A juicer's suction pad is pulled up by this part, which stands on the centre of a steel disc in the pad and is driven by a cranked shaft. Measured from the disc's upper face with the pad flat, the shaft's axis lies 20.3 mm up; its 5 mm crankpin circles that axis at 2.2 mm radius, starts at the bottom, and must lift the part by 4.4 mm against 360 N. The shaft is pushed in endwise, offset and all; a return spring with a 21 mm bore surrounds the part up to 12.3 mm, guides above it stand 20.8 mm apart with a groove 2.7 mm wide, the ceiling is at 28.8 mm, the place is damp, and the yearly need is 100,000.

The guide groove calls for a flat part, so I blank it from 1.9 mm S355, projection weld it to the disc and zinc plate it. A plain edge on the flat disc would give that weld no projections, so the foot has two nibs, 3 mm wide and 1 mm high, 6 mm either side of the middle; they melt down in the weld until the foot meets the disc. At 20 mm wide it fits through the spring and between the guides.

A window takes the crankpin. The pin sweeps 2 × 2.2 + 5 = 9.4 mm sideways, so the window is 10.4 mm wide. Passing the offset shaft through needs 5 + 2.2 = 7.2 mm of height; 10.5 mm leaves room to steer it. The window's top edge rests on the pin at its lowest point, 20.6 mm up.

The bar above is 3 mm high. As a simply supported beam it sees 360 × 10.4 / 4 / 2.85 = 328 MPa, under the 355 MPa yield, and the side legs stiffen it further. The top is 23.6 mm up, or 28 mm when lifted, below the ceiling.

The model, in OpenSCAD:

```openscad
// Lifter. z = 0 is the level the pad stands on; the disc's upper face is at z = 5.7.

$fn = 96;

LIFTER_T = 1.9;
LIFTER_Z = 3.8;
STEM_W = 20;
STEM_BAR = 3;
STEM_CORNER = 3;
WINDOW_W = 10.4;
WINDOW_H = 10.5;
WINDOW_CORNER = 1;
NIB_X = 6;  // the foot's weld projections, which melt down until it meets the disc
NIB_W = 3;
NIB_H = 1;
KNOB_Z = 26;
SHAFT_D = 5;
THROW = 2.2;
WINDOW_TOP = KNOB_Z - THROW + SHAFT_D / 2;

foot = LIFTER_Z + LIFTER_T;
top = WINDOW_TOP + STEM_BAR;

module window() {
    translate([0, WINDOW_TOP - WINDOW_H / 2])
        offset(r = WINDOW_CORNER)
            square([WINDOW_W - 2 * WINDOW_CORNER, WINDOW_H - 2 * WINDOW_CORNER], center = true);
}

module nibs() {
    for (x = [-NIB_X, NIB_X])
        translate([x, foot])
            square([NIB_W, 2 * NIB_H], center = true);  // the upper half is within the stem
}

module stem() {
    difference() {
        hull() {
            translate([-STEM_W / 2, foot])
                square([STEM_W, top - foot - STEM_CORNER]);
            for (side = [-1, 1])
                translate([side * (STEM_W / 2 - STEM_CORNER), top - STEM_CORNER])
                    circle(r = STEM_CORNER);
        }
        window();
    }
    nibs();
}

rotate([90, 0, 0])
    linear_extrude(height = LIFTER_T, center = true)
        stem();
```
